When a robot's lift runs to the end of its stroke, a steel collar on the 20 mm shaft would strike the face of a ball nut. This piece sits between them, one at each end, and takes up to 1,900 N, the most that the lift's drive pushes with. The collar is 38 mm across and the nut faces are 43.5 and 50, all flat and square to the shaft. It stays with the collar when the two part, and it must pass freely over the shaft when fitted and not stand out past the collar. The stop also serves as the zero position, so it may give only a little. Oil from the nuts reaches it. Yearly need: 240.

A flat rubber ring does the job, cut from 3 mm sheet and glued to the collar. NBR is chosen because the nuts' oil reaches it.

The outside is 36 mm, 1 mm inside the collar's edge all round, which leaves room to bulge under load. The bore is 20.4, so the ring slips over the shaft without dragging on it. That gives 690 mm² of rubber, and 1,900 N presses it with 2.8 MPa.

Thickness is a compromise. A thicker ring would soften the blow more, but the zero position would wander with the force. At 3 mm the loaded area is 1.3 times the free edge, which keeps the ring fairly stiff. Both faces are plain, so it can be glued either way up.

The ring bears the drive's push, but it can't soak up a blow at full speed. The lift then carries 15 kg at 0.5 m/s, which is 1.9 J. Even if the ring gave 1 mm at 1,900 N, it would have taken up only about 1 J by then, so the force climbs well past that. The controller must therefore slow the lift before either end. After a run into the stop at speed, check the ring and the collar's grip on the shaft, and set the zero position anew.

CAD program (OpenSCAD, mm):

```openscad
// Bumper.

$fn = 96;

QUILL_D = 20;
BUMPER_D = 36;
BUMPER_T = 3;
eps = 0.01;

module disc(d, z0, z1) {
    translate([0, 0, z0])
        cylinder(d = d, h = z1 - z0);
}

difference() {
    disc(BUMPER_D, 0, BUMPER_T);
    disc(QUILL_D + 0.4, -eps, BUMPER_T + eps);
}
```
